At the rear end of a servo motor's shaft, a disc magnet of 6 x 2.5 mm, magnetised across, must turn on the axis in front of an angle sensor at up to 3,000 rpm. The part that holds it mounts in a 5 mm hole, 7.5 mm deep, in the steel shaft's 15 mm end face; from that face the sensor's surface is 5.8 mm away, and the gap between magnet and sensor should be 1 to 1.5 mm. It sits in dry air inside a warm housing, carries no load but its own spin, and 6,000 are needed each year.

Steel round the magnet would short-circuit its field, so the holder is brass, which also turns quickly from bar.

The head is 4.6 mm high, and with the magnet flush in its face the gap is 5.8 - 4.6 = 1.2 mm. The pocket is as deep as the magnet, 2.5 mm, which leaves 2.1 mm of brass between magnet and shaft and keeps the steel from drawing off the field.

The pocket is 6.1 mm across, for a thin film of glue, in a head of 9.5 mm, so the wall is 1.7 mm. The pin is 4.97 mm thick and 6 mm long. It slides into the shaft's hole and is glued there, and the hole's extra depth takes surplus glue.

The pin is turned first and then held in a collet while the pocket is bored, so the two are concentric. An eccentric magnet would show up as an angle error once a turn.

The model, in OpenSCAD:

```openscad
// Magnet holder.

$fn = 96;

eps = 0.01;

LEAD_IN = 0.5;
FIT = 0.03;  // play of a spigot, off the male part
HOLDER_PIN_D = 5;
HOLDER_PIN_L = 6;
HOLDER_D = 9.5;
HOLDER_H = 4.6;
HOLDER_CHAMFER = 0.3;
SENSOR_MAGNET_D = 6;
SENSOR_MAGNET_H = 2.5;

HOLDER_PIN_R = (HOLDER_PIN_D - FIT) / 2;
HOLDER_POCKET_R = (SENSOR_MAGNET_D + 0.1) / 2;
HOLDER_OUTSIDE = [
    [HOLDER_PIN_R - LEAD_IN, -HOLDER_PIN_L],
    [HOLDER_PIN_R, -HOLDER_PIN_L + LEAD_IN],
    [HOLDER_PIN_R, 0],
    [HOLDER_D / 2, 0],
    [HOLDER_D / 2, HOLDER_H - HOLDER_CHAMFER],
    [HOLDER_D / 2 - HOLDER_CHAMFER, HOLDER_H]
];

// The solid between a (radius, z) profile and the axis.
module inside(profile) {
    rotate_extrude()
        polygon(concat(profile, [[0, profile[len(profile) - 1][1]], [0, profile[0][1]]]));
}

module holder() {
    difference() {
        inside(HOLDER_OUTSIDE);
        // magnet pocket, chamfered at its mouth
        inside([
            [HOLDER_POCKET_R, HOLDER_H - SENSOR_MAGNET_H],
            [HOLDER_POCKET_R, HOLDER_H - HOLDER_CHAMFER],
            [HOLDER_POCKET_R + HOLDER_CHAMFER + eps, HOLDER_H + eps]
        ]);
    }
}

holder();
```
